A small servo's motor drives its gear train through this pinion. Heights are in mm from the motor's end face.

- Motor shaft: knurled, core 1.01, eight ribs to 1.08 across, ending at 2.0. The pinion must stay on it without glue.
- The motor's nose stands 0.6 high round the shaft; a fixed roof lies at 2.15, and the well round the pinion is 3.0 across.
- Mating wheel: 42 teeth, module 0.2, 20 degrees, profile shift −0.4, centre 5.2 away, face from 1.3 to 1.9. It is hardened steel.
- Ratio 4.2:1.
- Torque 2.7 mN m at stall, speed up to 34,000 rpm, greased.
- 30,000 a year.

The ratio fixes ten teeth, and at a 1 mm pitch radius they carry only 2.7 N. With 0.6 mm of face in mesh that is about 75 MPa at the tooth root, which brass stands. Brass also comes as drawn pinion wire with the teeth already on it, so each piece is only faced, drilled and parted off.

Ten teeth at 20 degrees would be undercut at the root, so the profile is shifted by +0.4, matching the wheel's −0.4.

The bore is 1.0 mm, and the shaft's ribs cut their own grooves into the brass as it is pressed on. That leaves 0.28 mm between the ribs and the tooth roots. The pinion is 1.3 mm long, more than the mesh needs, because the grip on the shaft needs the length; it still stops 0.1 mm above the nose. A small countersink at the lower end starts it on the shaft.

The part in build123d (millimetres):

```python
"""Motor pinion; z = 0 is its lower end, 0.7 above the motor's end face."""

import math
from build123d import *

FINE = 0.2
PRESSURE_ANGLE, TOOTH_DEPTH = 20, 2.3  # degrees, modules
MOTOR_PINION = (FINE, 10, 0.4, 0.01)


def tip_d(gear):
    module, teeth, shift, _ = gear
    return module * (teeth + 2 + 2 * shift)


MOTOR_PINION_L = 1.3
GEAR_CHAMFER = 0.1
MOTOR_SHAFT_D = 1


def toothed(gear, angle=PRESSURE_ANGLE):
    """Involute outline with fully rounded roots and a tooth on +X."""
    module, teeth, shift, thinning = gear
    pitch_r, tip_r = module * teeth / 2, tip_d(gear) / 2
    root_r, base_r = tip_r - TOOTH_DEPTH * module, pitch_r * math.cos(math.radians(angle))
    thickness = module * (math.pi / 2 + 2 * shift * math.tan(math.radians(angle))) - thinning

    def roll(r):
        return math.acos(min(base_r / r, 1))

    def half_tooth(r):
        return thickness / (2 * pitch_r) + math.tan(roll(pitch_r)) - roll(pitch_r) - math.tan(roll(r)) + roll(r)

    def flank(r, side, tooth):
        a = 2 * math.pi * tooth / teeth + side * half_tooth(r)
        return r * math.cos(a), r * math.sin(a)

    # The flanks end where one arc, tangent to both, reaches the root circle
    foot_r = pitch_r
    for _ in range(12):
        half_gap = math.pi / teeth - half_tooth(foot_r)
        foot_r = (root_r + foot_r * math.sin(half_gap) * math.tan((math.pi / 2 - roll(foot_r) - half_gap) / 2)) / math.cos(half_gap)
    radii = [foot_r + (tip_r - foot_r) * k / 4 for k in range(5)]
    edges = []
    for tooth in range(teeth):
        rise = [flank(r, -1, tooth) for r in radii]
        fall = [flank(r, 1, tooth) for r in reversed(radii)]
        crest = Vector(tip_r, 0).rotate(Axis.Z, 360 * tooth / teeth)
        trough = Vector(root_r, 0).rotate(Axis.Z, 360 * (tooth + 0.5) / teeth)
        edges += [Edge.make_spline([Vector(p) for p in rise]), Edge.make_three_point_arc(rise[-1], crest, fall[0]),
                  Edge.make_spline([Vector(p) for p in fall]), Edge.make_three_point_arc(fall[-1], trough, flank(foot_r, -1, tooth + 1))]
    return Face(Wire(edges))


with BuildPart() as pinion:
    extrude(toothed(MOTOR_PINION), amount=MOTOR_PINION_L)
    with Locations(Plane.XY.reverse()):
        CounterSinkHole(MOTOR_SHAFT_D / 2, MOTOR_SHAFT_D / 2 + GEAR_CHAMFER, counter_sink_angle=90)

result = pinion.part
```
